Please design the recess in a robot vacuum cleaner's side wall that holds the power switch and charging socket. Both must sit below the skin, where furniture can't strike them.

Measure along the wall from the recess's middle, up from the floor, and outward from the robot's axis. The shell has a notch 33 mm wide, open below, with its top at 48. The shell is 2.5 mm thick; its outside has a radius of 165 at height 18.5 and leans in 2 degrees. The chassis floor is at 18.5. Two chassis stops, from 16.6 to 19.1 mm either side of the middle, rise to 40 and face outward at 158.6.

The rocker switch snaps into a cut-out 13.5 high and 8.5 wide, centred at (-6.8, 33), in a panel of 1 to 2 mm; its rim is 15 x 10.5 x 1.5. The socket needs an 8.2 mm hole at (7.4, 33) and has a nut behind. Pushing the plug in may take 30 N. The shell is gloss black ABS. 50,000 a year.

A box open to the outside does the job, and it needs no screws if the shell and chassis trap it. I mould it in ABS to match the shell.

Its floor lies 154.5 mm from the robot's axis, about 10 mm under the skin, so the 1.5 mm switch rim stays well sunk. The floor is 1.8 mm thick, which the switch's barbs can grip and the socket's nut can clamp.

A 1.6 mm flange runs up the sides and over the top, 3 mm beyond the box at each side. The shell wall stands in front of it and the chassis stops behind. The 30 N of the plug therefore goes into the stops, and a pull on the plug goes into the shell.

The flange is upright and the shell leans, so the gap between them grows from 0.1 mm at the top corners to 1.2 mm at the foot. A plain flange would let a pull on the plug tip the lower rim out by about 1 mm, proud of the shell. The flange therefore has a pad on its front at each lower corner, 1 mm thick, 2 mm wide and reaching from 18.5 to 21 above the floor. The pads come within 0.1 mm of the shell, so the lower rim moves by only that much and stays below the surface.

The box is 32.6 mm wide in the 33 mm notch. Its rim follows the curve of the shell, 0.15 mm below the surface, so at rest no edge stands proud. The side walls are 1.4 mm thick at the rim and 1.5 mm at the floor. They have 1 degree of draft, but 0.5 on the outside ahead of the flange.

The part in build123d (millimetres):

```python
"""Switch insert. The recess in the right wall, with the cut-outs of rocker switch and charging socket."""

import math
from functools import cache
from build123d import *

DRAFT = 0.5
WALL = 2.5
BODY_R, HEIGHT = 165, 91
SEAM_Z = 18.5
WALL_LEAN, EDGE_R = 2, 8
CROWN_Z, CROWN_R = 80.5, 4500
RECESS_ANGLE, RECESS_W, RECESS_TOP, RECESS_R = -25.5, 33, 48, 154.5
ROCKER_AT, JACK_AT = (-6.8, 33), (7.4, 33)  # along the wall and above the floor
ROCKER_CUT = (13.5, 8.5)


def tan(degrees):
    return math.tan(math.radians(degrees))


def rect(x0, x1, y0, y1, r=0.0):
    with BuildSketch() as outline:
        with Locations(((x0 + x1) / 2, (y0 + y1) / 2)):
            RectangleRounded(abs(x1 - x0), abs(y1 - y0), r) if r else Rectangle(abs(x1 - x0), abs(y1 - y0))
    return outline.sketch


def tile(w, h, at=(0, 0), r=0.0):
    return rect(at[0] - w / 2, at[0] + w / 2, at[1] - h / 2, at[1] + h / 2, r)


def disc(d, *places):
    with BuildSketch() as outline:
        with Locations(*(places or [(0, 0)])):
            Circle(d / 2)
    return outline.sketch


def prism(outline, z0, z1, lean=DRAFT):
    """The outline, true to size at z0, drawn to z1 and narrowing on the way by its draft."""
    way = Vector(0, 0, 1 if z1 > z0 else -1)
    solids = [Solid.extrude(Pos(0, 0, z0) * face, way * abs(z1 - z0)) for face in outline.faces()]
    if lean:
        solids = [s.draft([f for f in s.faces() if abs(f.normal_at().Z) < 0.5], Plane((0, 0, z0), z_dir=way), lean) for s in solids]
    return solids[0] if len(solids) == 1 else Compound(solids)


def pad(outline, z0, z1, lean=DRAFT):
    add(prism(outline, z0, z1, lean))


def pocket(outline, z0, z1, lean=DRAFT):
    add(prism(outline, z0, z1, lean), mode=Mode.SUBTRACT)


@cache
def skin(inset=0.0, top=None, lift=0.0, foot=0.0):
    """The body of revolution that all outer covers are cut from."""
    top = inset if top is None else top
    with BuildPart() as body:
        with BuildSketch(Plane.XZ) as section:
            wall = [(BODY_R - inset - (z - SEAM_Z) * tan(WALL_LEAN), z) for z in (foot, HEIGHT)]
            Polygon((0, foot), *wall, (0, HEIGHT), align=None)
            with Locations((0, CROWN_Z + lift - CROWN_R)):
                Circle(CROWN_R - top, mode=Mode.INTERSECT)
            fillet(section.vertices().filter_by(lambda v: v.X > 1).sort_by(Axis.Y)[-1], EDGE_R - inset)
        revolve(axis=Axis.Z)
    return Rot(0, 0, -90) * body.part.solid()


RECESS_FRAME = Rot(0, 0, RECESS_ANGLE) * Plane.YZ.location  # x along the wall, y up, z outward
INSERT_FLANGE = math.sqrt((BODY_R - WALL - (RECESS_TOP + 1.8 - SEAM_Z) * tan(WALL_LEAN)) ** 2 - (RECESS_W / 2 + 2.8) ** 2) - 0.1

half, top, back = RECESS_W / 2 - 0.2, RECESS_TOP - 0.2, RECESS_R - 1.8
flange = INSERT_FLANGE
with BuildPart() as recess:
    pad(rect(-half - 3, half + 3, SEAM_Z, top + 2), flange, flange - 1.6, 0)
    for x in (-half - 3, half + 1):  # pads that meet the leaning shell at the flange's foot
        pad(rect(x, x + 2, SEAM_Z, SEAM_Z + 2.5), flange, flange + 1, 0)
    add(prism(rect(-half, half, SEAM_Z, top), flange, BODY_R) & (RECESS_FRAME.inverse() * skin(0.15)))  # its rim lies flush in the wall
    pad(rect(-half, half, SEAM_Z, top), flange - 1.6, back, 1)
    pocket(rect(-half + 1.4, half - 1.4, SEAM_Z + 1.4, top - 1.4, 1), BODY_R, RECESS_R, 1)
    pocket(tile(ROCKER_CUT[1], ROCKER_CUT[0], ROCKER_AT) + disc(8.2, JACK_AT), RECESS_R, back, 0)

result = recess.part
```
